Dust must not slip past the filter of a robot vacuum, whose fan pulls up to 4,000 Pa through it. The filter is a cassette with a face of 90 x 40 mm and a rim 2 mm wide round its pleats, and it stands 1.9 mm (at the bottom) to 2.3 mm (at the top) ahead of the bin's back wall; that wall has an opening 82 mm wide, centred, that reaches from 3 to 33 mm above the cassette's lower edge. Design the seal between cassette and wall, for dry dust and a filter that the owner lifts out for cleaning, at 200,000 a year.

The gap isn't even, because the wall has draft. The seal therefore needs enough thickness to close both ends of it. Closed-cell foam of 3 mm is squeezed by about a quarter at the top and by somewhat over a third at the bottom, so it seals everywhere and the cassette still slides in. The suction helps too: it pushes the cassette back onto the seal.

The outline is the cassette's own, 90 x 40 mm, so the seal is easy to place. I make the frame 3 mm wide. Its inner edge, 84 x 34 mm, then lies outside the wall's opening or level with it, and no foam hangs in that opening. On the cassette the foam reaches 1 mm past the rim all round and covers 8% of the pleats' face. I accept that, because a narrower frame would be limp to cut and place.

The frame is flat and has one thickness, so it is die cut from sheet. The sheet has adhesive on one face, which bonds the seal to the cassette's rim, so it comes out with the filter. Its corners have a radius of 1 mm.

The part in CadQuery (millimetres):

```python
"""Filter gasket, drawn lying flat: y points up when it is fitted, the cassette's lower edge is at y = 22, and z is the thickness, from the wall to the cassette."""

import cadquery as cq

FILTER_X = 45
FILTER_Z = (22, 62)
FILTER_PAD = 3


def pad(x0, x1, y0, y1, r, thickness):
    """A plate with rounded corners, standing on z = 0."""
    return (
        cq.Workplane("XY", origin=((x0 + x1) / 2, (y0 + y1) / 2, 0))
        .rect(x1 - x0, y1 - y0)
        .extrude(thickness)
        .edges("|Z")
        .fillet(r)
    )


gasket = pad(-FILTER_X, FILTER_X, *FILTER_Z, 1, FILTER_PAD).cut(
    pad(3 - FILTER_X, FILTER_X - 3, FILTER_Z[0] + 3, FILTER_Z[1] - 3, 1, FILTER_PAD)
)

result = gasket
```
